Traction of an indoor tugger comes from two driven wheels, and this is their tread; 600 are needed a year. The steel rim is 138 mm across and 38 mm wide, with a knurled rib 142 mm across that runs from 11 to 27 mm from its inner edge. The running diameter is to be 160 mm, which the vehicle's speed and the height of its sprung drive unit rely on. Each wheel presses on dry concrete with about 430 N, and steering rolls it round a pivot midway between the two wheels, 151 mm from the middle of its tread. An emergency stop on a grippy floor puts 33 Nm between tread and rim. The tread mustn't creep round the rim or walk off it sideways.

Grip and wear on concrete point to polyurethane, and creep on the rim rules out a band that is only pressed on. I mould TPU directly onto the wheel, so it fills the knurl and closes round both sides of the rib. 33 Nm at the rib's 71 mm radius is 465 N, spread over about 7100 mm², which is under 0.1 MPa. The rib's flanks hold the tread sideways.

The tread is 11 mm thick on the rim and 9 mm over the rib, and covers the rim's full 38 mm. Its face isn't cylindrical: it reaches 160 mm in the middle and falls by 0.4 mm in radius to each edge. That crown puts the load near the middle, which eases the tight turn round the pivot. It also gives the mould a little over 1° of draft to either side, so the parting line sits at the crown and both halves pull straight off. Edges rounded to 2 mm are less likely to tear at floor joints.

The model, in FreeCAD:

```python
"""Tyre."""

import FreeCAD as App
import Part
from FreeCAD import Vector

WHEEL_D, TREAD, TYRE_W = 160, 11, 38


def turned(corners):
    """Revolves a half section of (radius, z) corners about z."""
    points = [Vector(r, 0, z) for r, z in corners]
    face = Part.Face(Part.makePolygon(points + points[:1]))
    return face.revolve(Vector(0, 0, 0), Vector(0, 0, 1), 360)


RIM_R = WHEEL_D / 2 - TREAD
RIB_R, RIB_Z = RIM_R + 2, (11, 27)  # a knurled rib round the rim keys the tyre
RIM = [(RIM_R, 0), (RIM_R, RIB_Z[0]), (RIB_R, RIB_Z[0]), (RIB_R, RIB_Z[1]), (RIM_R, RIB_Z[1]), (RIM_R, TYRE_W)]
SHOULDER_R = WHEEL_D / 2 - 0.4
TYRE = [(SHOULDER_R, 0), (WHEEL_D / 2, TYRE_W / 2), (SHOULDER_R, TYRE_W), *RIM[::-1]]

tyre = turned(TYRE)
shoulders = [e for e in tyre.Edges
             if isinstance(e.Curve, Part.Circle) and abs(e.Curve.Radius - SHOULDER_R) < 0.01]

result = tyre.makeFillet(2, shoulders)
Part.show(result)
```
